Pulling this part back frees a cable plug from its cage by pushing the cage's spring tongue off a fixed tooth. Datum: cage stop, plug's underside, mid-width; x toward nose, z up, mm.
- Guide space: z −0.85 to −0.35, 10.1 wide, from x −10 to −0.8. A wider pocket, 11.7 across, x −6.1 to −0.8, can stop it after 3 of travel.
- A middle channel 6.2 wide, roof z 0.5, leads forward; from x 0.1 to the tooth it is 5.6 wide.
- Tooth: 2.65 wide, 0.65 high, from x 2.5. Beside it, grooves reach y ±2.8, with 25° ramps from x 4.8, z 0.5 up to x 8.1, z 2.05.
- Tongue: lies against the underside, pushes back with 10 N, and must clear the tooth.
- Two Ø2 return springs at y ±3.8, z 0.9 push forward at x −1.3; slots 1.6 wide give access.
- A plastic handle is moulded on behind x −6.5; pull up to 50 N.
- 200,000 a year.

One stamping can guide, stop, spring and lift, so I use 0.35 mm stainless 420, formed in a progressive die and then hardened.

Two rails, 1.65 mm wide, run in the guide space; at 50 N the straight pull puts 50/(2 × 1.65 × 0.35) = 43 MPa in them. Ears 0.8 mm proud stop the travel. They bear about 1.3 mm outside the rails' middle, which adds 25 × 1.3/(0.35 × 1.65²/6) = 205 MPa of bending; the hardened strip carries the 250 MPa in all with ease. Lugs 1.1 mm wide are bent up to take the springs.

From the rear bar a stem, 2.2 mm wide and nearly 8 mm long, leads to a fork. The fork's 2.9 mm gap clears the tooth by 0.125 mm a side. Each prong ends in a raised crown that rides down its ramp, while the knee before it pushes the tongue out by an estimated 1.0 mm, enough for the 0.65 mm tooth. The narrow stem does most of the bending, at an estimated 700 MPa, which is why the strip is hardened; its life is to be tested.

Two 1.2 mm holes in the rear bar key the handle's plastic.

CAD program (FreeCAD, mm):

```python
"""Release slider."""

from math import radians, tan
import FreeCAD as App
import Part
from FreeCAD import Vector

TOOTH_X = 2.5
HEAD_BOTTOM = -1.4
STEP_X = -10
EDGE_R = 0.4
PLAY = 0.1
GAP, RUN_GAP = 0.15, 0.25  # clearances where the scatter of two or three pieces adds up
DECK = 2.7
BAND_END = 9.5
SLIDER_T, SLIDER_R, SLIDER_Z, BAR_L, KEY_D, KEY_Y = 0.35, 0.55, -0.8, 2.5, 1.2, 1.3
RAIL_IN, RAIL_OUT, EAR_OUT, EAR_L, SLIDER_END, RELIEF_X = 3.25, 4.9, 5.7, 2.3, -0.8, -2
STEM_W, LEAF_W, FORK_W, LEAF_SINK, YOKE_L, KNEE_X, CROWN_H, CROWN_ANGLE, CROWN_L = 2.2, 5.1, 2.9, 0.05, 2, 6.8, 1.5, 60, 0.8
RAIL_Z, LEAF_Z, BEND_R = SLIDER_Z + SLIDER_T / 2, LEAF_SINK + SLIDER_T / 2, SLIDER_R + SLIDER_T / 2  # of the strip's middle
CROWN_X, CROTCH_X = KNEE_X + CROWN_H / tan(radians(CROWN_ANGLE)), TOOTH_X - RUN_GAP
LEAF = [(STEP_X + BAR_L, RAIL_Z), (-5.8, RAIL_Z), (-1.5, LEAF_Z), (KNEE_X, LEAF_Z), (CROWN_X, LEAF_Z + CROWN_H), (CROWN_X + CROWN_L, LEAF_Z + CROWN_H)]
SPRING_D = 2
SPRING_Z = 0.9
LUG_W = 1.1
LUG_X = SLIDER_END - GAP - SLIDER_T / 2
SPRING_Y = RAIL_IN + LUG_W / 2
LUG = [(RELIEF_X, RAIL_Z), (LUG_X, RAIL_Z), (LUG_X, SPRING_Z + SPRING_D / 2 - PLAY)]


def block(x0, x1, width, z0, z1, ys=(0,), r=EDGE_R):
    """A pocket at each of ys, from z0 to z1. r rounds its corners."""
    pockets = []
    for y in ys:
        box = Part.makeBox(x1 - x0, width, z1 - z0, Vector(x0, y - width / 2, z0))
        upright = [e for e in box.Edges if abs(e.tangentAt(e.FirstParameter).z) > 0.5]
        pockets.append(box.makeFillet(r, upright))
    return Part.makeCompound(pockets)


def strip(points, radius, thickness, width, y=0):
    """An even strip, bent along (x, z) points. It sets out along +x."""
    half = thickness / 2
    side = y - width / 2
    edges = []
    last = Vector(points[0][0], side, points[0][1] - half)
    # out along the left side, then back along the other
    for path in (points, points[::-1]):
        path = [Vector(px, side, pz) for px, pz in path]
        legs = [(b - a).normalize() for a, b in zip(path, path[1:])]
        normals = [Vector(-leg.z, 0, leg.x) for leg in legs]
        start, end = path[0] + normals[0] * half, path[-1] + normals[-1] * half
        edges.append(Part.LineSegment(last, start).toShape())
        last = start
        for i, corner in enumerate(path[1:-1]):
            n0, n1 = normals[i], normals[i + 1]
            bend = radius if n0.dot(legs[i + 1]) > 0 else -radius  # positive to the left
            centre = corner + (n0 + n1) * (bend / (1 + n0.dot(n1)))
            a, middle, b = [centre - n * (bend - half) for n in (n0, (n0 + n1).normalize(), n1)]
            edges.append(Part.LineSegment(last, a).toShape())
            edges.append(Part.Arc(a, middle, b).toShape())
            last = b
        edges.append(Part.LineSegment(last, end).toShape())
        last = end
    return Part.Face(Part.Wire(edges)).extrude(Vector(0, width, 0))


def both(y):
    return (-y, y)


def mirrored(points):
    return points + [(x, -y) for x, y in reversed(points) if y]


def rail_outline():
    """Half of the slider's flat frame, from its rear bar round the ear and back along the rail."""
    ear = SLIDER_END - EAR_L
    return [(STEP_X, RAIL_OUT), (ear, RAIL_OUT), (ear, EAR_OUT), (SLIDER_END, EAR_OUT), (SLIDER_END, RAIL_OUT), (RELIEF_X, RAIL_OUT),
            (RELIEF_X, RAIL_IN), (STEP_X + BAR_L, RAIL_IN)]


def make_release_slider():
    outline = [Vector(x, y, SLIDER_Z) for x, y in mirrored(rail_outline())]
    slider = Part.Face(Part.makePolygon(outline + outline[:1])).extrude(Vector(0, 0, SLIDER_T))
    for y in both(KEY_Y):
        # the pull tab's plastic keys through these
        slider = slider.cut(Part.makeCylinder(KEY_D / 2, SLIDER_T, Vector(STEP_X + BAR_L / 2, y, SLIDER_Z)))
    for y in both(SPRING_Y):
        slider = slider.fuse(strip(LUG, BEND_R, SLIDER_T, LUG_W, y))
    slider = slider.fuse(strip(LEAF, BEND_R, SLIDER_T, LEAF_W)).removeSplitter()
    slider = slider.cut(block(LEAF[0][0], CROTCH_X - YOKE_L, RAIL_IN - STEM_W / 2, HEAD_BOTTOM, DECK, ys=both(RAIL_IN / 2 + STEM_W / 4)))  # leaves the springy stem
    slider = slider.cut(block(CROTCH_X, BAND_END, FORK_W, HEAD_BOTTOM, DECK))  # the fork round the tooth
    return slider.removeSplitter()


result = make_release_slider()
Part.show(result)
```
